The back of a tilting camera ball has to close behind a 29 mm square camera; from the ball's centre, with z along the line of sight and x along the tilt axis, the ball is 80 mm in diameter with flats at x ±26, the shell ends in a plane at z -23, and it has M3 threads there at (20.5, 14) and (-20.5, -14). The camera ends at z -20 in a 29.4 mm square bore, whose walls at y ±14.7 stop at z -15, so that from there to the shell's end it is open along y to more than 29 mm from the axis; behind the camera come a 12 x 8 x 10 mm plug on the axis, its lead at x -17 and a gyro of 10 x 10 x 3 mm, which must be fixed firmly to the ball. The housing leaves 1 mm round the ball as it tilts; parachute opening presses the camera back with 11 N, and 120 are needed a year.

The cap completes the ball, holds the camera in and gives the gyro a rigid seat. I print it in PA12, as it is a sphere outside and a pocket inside.

Outside it keeps the 40 mm radius and the flats at ±26, so the 1 mm of clearance holds. A 29 mm square step, 1 mm high, enters the camera's bore with 0.2 mm on each side in x and centres the cap that way. Along y the bore is open there, and the two screws in their 3.4 mm holes place the cap to within 0.2 mm, which still leaves 0.8 mm to the housing. The step leaves 2 mm to the camera's back for a soft pad that takes the 11 N.

One pocket, 38 x 12 mm and 8 mm deep, serves the plug, the lead and the gyro. The plug ends 1 mm above its floor, and the gyro fits beside it.

Two M3 cap screws lie in 6 mm counterbores, with 3 mm of nylon under their heads, so nothing stands out of the ball.

The part in build123d (millimetres):

```python
"""Ball cap."""

from build123d import *

BALL_R = 40
BALL_HALF = 26
CAMERA_W = 29
CAP_Z = -23
CAP_SCREW = (20.5, 14)
CAP_POCKET = (38, 12, 8)
UP = (Align.CENTER, Align.CENTER, Align.MIN)
DOWN = (Align.CENTER, Align.CENTER, Align.MAX)
CAP_HOLES = [CAP_SCREW, (-CAP_SCREW[0], -CAP_SCREW[1])]
CAP_SEAT = CAP_Z - 3


def ball_blank(z0, z1):
    """The ball between its two flats; z is the line of sight."""
    with BuildPart() as ball:
        Sphere(BALL_R, rotation=(0, 90, 0))
        with Locations((0, 0, z0)):
            Box(2 * BALL_HALF, 3 * BALL_R, z1 - z0, align=UP, mode=Mode.INTERSECT)
    return ball.part


with BuildPart() as cap:
    add(ball_blank(-BALL_R - 1, CAP_Z))
    with Locations((0, 0, CAP_Z)):
        Box(CAMERA_W, CAMERA_W, 1, align=UP)
        Box(*CAP_POCKET[:2], 2 * CAP_POCKET[2], mode=Mode.SUBTRACT)  # for the camera's plug and the gyro
    with Locations(*[(x, y, CAP_SEAT) for x, y in CAP_HOLES]):
        Cylinder(3, 15, align=DOWN, mode=Mode.SUBTRACT)
        Cylinder(1.7, 5, align=UP, mode=Mode.SUBTRACT)

result = cap.part
```
